Design the low side panel of a driverless truck's nose, one for each flank, 200 a year. It closes the frame beside the ballast and takes knocks from pallets.

Positions are from the load axle (x, negative toward the nose) and the floor (z).

- Outer face at y = 562; floor plate and bulkhead end at y = 542.
- The floor plate meets it at z = 115 to 135. It carries 630 kg of ballast, half of it through each panel.
- The bulkhead meets it at x = -1,105 to -1,085, and the battery opening begins at -1,085.
- A removable nose cover ends at x = -1,495.
- Above z = 455 another panel continues in the same plane.
- Behind x = -1,150 the floor plate is thicker and reaches down to z = 55.

Ballast puts only 3.1 kN into each panel, so knocks and mass decide the plate. I use 20 mm S355, which fills the step from y = 542 to 562 and weighs about 22 kg well ahead of the load axle.

It is a laser-cut rectangle, 408 x 349 mm, with a bevel along the top. The front edge stands at x = -1,493, 2 mm short of the nose cover, so the cover comes off without scraping paint. The rear edge is flush with the bulkhead's rear face and leaves the battery opening clear. The top stops at z = 454, which leaves a 1 mm root gap for the butt weld to the panel above. On a square edge MAG welding would fuse only a few of the 20 mm, so I bevel it along the outside, 8 mm deep at 30 degrees, which takes 4.6 mm off the height of the outer face. I ask the designer of the panel above for the same bevel along its lower edge, so that the two make a 60 degree groove.

The bottom lies at z = 105, 10 mm below the floor plate. Ahead of x = -1,150 that step gives a corner for a fillet weld under the floor. With no holes or bends, the same panel serves both flanks: turned end for end, it has its bevel on the outside again.

CAD program (CadQuery, mm):

```python
"""Lower side, drawn flat: x is the truck's, y is the height above the floor, and z runs through the plate's thickness, from the far panel's outer face."""

import cadquery as cq

SIDE_T = 20
BAY_FRONT = -1085
SILL_LOW = 110
BELT_Z = 455
SEAM = 2
EDGE_X = -1495
BEVEL = (8, 4.6)  # for the butt weld on top: its depth, and its height at 30 degrees


def make_lower_side():
    plate = (
        cq.Workplane("XY", origin=(EDGE_X + SEAM, SILL_LOW - 5, 0))
        .box(BAY_FRONT - (EDGE_X + SEAM), (BELT_Z - 1) - (SILL_LOW - 5), SIDE_T, centered=False)
    )
    bevel = (  # the bevel, along the whole top edge
        cq.Workplane("YZ")
        .polyline([(BELT_Z - 1, 0), (BELT_Z - 1, BEVEL[0]), (BELT_Z - 1 - BEVEL[1], 0)])
        .close()
        .extrude(EDGE_X)
    )
    return plate.cut(bevel)


result = make_lower_side()
```
